This link carries a robot's wrist from its elbow. Measure from the elbow's parting plane. There, sixteen V recesses lie between radii 30 and 36.5 mm, 1.7 mm deep with 30° flanks, one of them 3 mm wider. A wedge ring grips 30° slopes from 36.5 mm radius, 2.3 mm behind the plane, in to 33.5 mm. The elbow's shoulder is 97 mm across, 6 mm behind the plane, and needs a matching one. At 275.2 mm the 75 mm wrist's 73 mm collar butts on; its bore is 64 mm and 8.5 mm deep. Six radial M3 screws come through it at 278.9 mm, at 40, 90, 150, 210, 270 and 330° from the wide recess, anticlockwise seen from the wrist. A wire saddle made for a 52 mm bore is glued in at that end. When the joints' brakes hold, the elbow end sees up to 275 Nm, the wrist end up to 34 Nm. Yearly need is 4,000, for indoor use.

The two ends ask for different joints, but both are round and must share one axis. Turning from extruded 6061-T6 tube does that; the elbow teeth are then milled, the wrist end is drilled and tapped, and the piece is anodised.

Outside, the 97 mm shoulder flares down to 75 mm, flush with the wrist. Between its thick ends the bore is relieved to 68 mm, which leaves a 3.5 mm wall and saves weight far out on the arm. At 275 Nm that wall sees about 20 MPa, and the elbow neck, 67 mm outside and 60 mm inside, about 26 MPa before notch effects.

At the wrist an 8 mm long spigot enters the collar with 0.04 mm radial play. Its 6 mm wall gives the M3 screws at least 1.5 times their diameter of thread. The bore here is 52 mm to suit the saddle.

CAD program (CadQuery, mm):

```python
"""Forearm tube."""

import math
import cadquery as cq

FOREARM = 392.2
LEAD_IN = 0.4
SLIP = 0.02
SMALL_RADIUS = 37.5
SMALL_PORT = 42.2  # to the port's shoulder
FLANGE_STEP, NECK_STEP, BORE_STEP, FLANGE_RIM, FACE_GAP, WEDGE, NECK_FILLET = 12, 15, 18.5, 2.3, 0.1, 30, 1
TEETH, TOOTH_HEIGHT, RECESS_DEPTH = 16, 1.3, 1.7
KEY_TOOTH = 1.6  # by how much it is wider than the rest
COLLAR, SPIGOT_R, SPIGOT_BORE_R, SPIGOT, SEAM_SCREW_AT = 6.8, 32, 26, 8, 3.7
PLAIN_ANGLES, SUNK_ANGLES = (90, 270), (40, 150, 210, 330)  # one screw stands out of step, so a seam closes one way only
FLARE_LAND = 3
FLARE_BLEND = 10
BEND_RADIUS = 48.5
BEND_PORT = 62
BEND_SEAM = 12
FORE_R, FORE_FLARE = SMALL_RADIUS, 12
FORE_BORE_R = 34
FORE_LENGTH = FOREARM - BEND_PORT - BEND_SEAM / 2 - SMALL_PORT - COLLAR


def tan(degrees):
    return math.tan(math.radians(degrees))


def outline(points):
    """A sketch through corners (x, y); a third number rounds that corner."""
    sketch = cq.Sketch().polygon([p[:2] for p in points + points[:1]])
    for x, y, r in [p for p in points if len(p) == 3]:
        sketch = sketch.vertices(cq.selectors.NearestToPointSelector((x, y, 0))).fillet(r).reset()
    return sketch


def flange_section(radius, seam):
    """A coupling flange from its face to its shoulder: (radius, depth behind the parting plane)."""
    back = FLANGE_RIM + (NECK_STEP - FLANGE_STEP) * tan(WEDGE)
    return [
        (radius - FLANGE_STEP, FACE_GAP),
        (radius - FLANGE_STEP, FLANGE_RIM),
        (radius - NECK_STEP, back, NECK_FILLET),
        (radius - NECK_STEP, seam / 2, NECK_FILLET),
    ]


def teeth(radius):
    """The teeth of a coupling, pointing down from the parting plane. The one on +x is wider, so a seam closes one way only."""
    bars = cq.Workplane("XY")
    for k in range(TEETH):
        wider = 0 if k else KEY_TOOTH / 2
        foot = (RECESS_DEPTH + 2 * FACE_GAP) / tan(WEDGE) + wider
        tip = [(wider, -RECESS_DEPTH), (-wider, -RECESS_DEPTH)] if wider else [(0, -RECESS_DEPTH)]
        bar = (
            cq.Workplane("YZ", origin=(radius - BORE_STEP - 1, 0, 0))
            .polyline([(-foot, 2 * FACE_GAP), (foot, 2 * FACE_GAP), *tip])
            .close()
            .extrude(BORE_STEP - FLANGE_STEP + 2)
            .rotate((0, 0, 0), (0, 0, 1), k * 360 / TEETH)
        )
        bars = bars.add(bar)
    crown = (
        cq.Workplane("XY", origin=(0, 0, -TOOTH_HEIGHT))
        .circle(radius - FLANGE_STEP)
        .circle(radius - BORE_STEP)
        .extrude(TOOTH_HEIGHT + FACE_GAP)
    )
    return crown.intersect(cq.Workplane(obj=cq.Compound.makeCompound(bars.vals())))


def spigot_section():
    """From the shoulder round the end into the bore: (radius, depth in the collar)."""
    r = SPIGOT_R - 2 * SLIP
    return [(r, 0), (r, SPIGOT - LEAD_IN), (r - LEAD_IN, SPIGOT), (SPIGOT_BORE_R, SPIGOT)]


def flare_section(radius, seam, tube_r, length):
    shoulder = seam / 2
    return [(radius, shoulder), (radius, shoulder + FLARE_LAND, 2), (tube_r, shoulder + FLARE_LAND + length, FLARE_BLEND)]


def forearm_bore():
    """From the elbow to the wrist: the wall is relieved between the two thick ends."""
    neck_r = BEND_RADIUS - BORE_STEP
    return [(neck_r, FACE_GAP), (neck_r, 14), (FORE_BORE_R, 14), (FORE_BORE_R, FORE_LENGTH - 6), (SPIGOT_BORE_R, FORE_LENGTH - 6)]


outside = [
    *flange_section(BEND_RADIUS, BEND_SEAM),
    *flare_section(BEND_RADIUS, BEND_SEAM, FORE_R, FORE_FLARE),
    (FORE_R, FORE_LENGTH),
]
spigot = [(r, FORE_LENGTH + w) for r, w in spigot_section()]
tube = (
    cq.Workplane("XZ")
    .placeSketch(outline(outside + spigot + forearm_bore()[::-1]))
    .revolve(360, (0, 0, 0), (0, 1, 0))
    .union(teeth(BEND_RADIUS))
)

screw_hole = (
    cq.Workplane("YZ", origin=(SPIGOT_BORE_R - 0.5, 0, FORE_LENGTH + SEAM_SCREW_AT))
    .circle(3 / 2)
    .extrude(SPIGOT_R - SPIGOT_BORE_R + 1)
)
for angle in PLAIN_ANGLES + SUNK_ANGLES:
    tube = tube.cut(screw_hole.rotate((0, 0, 0), (0, 0, 1), angle))

result = tube
```
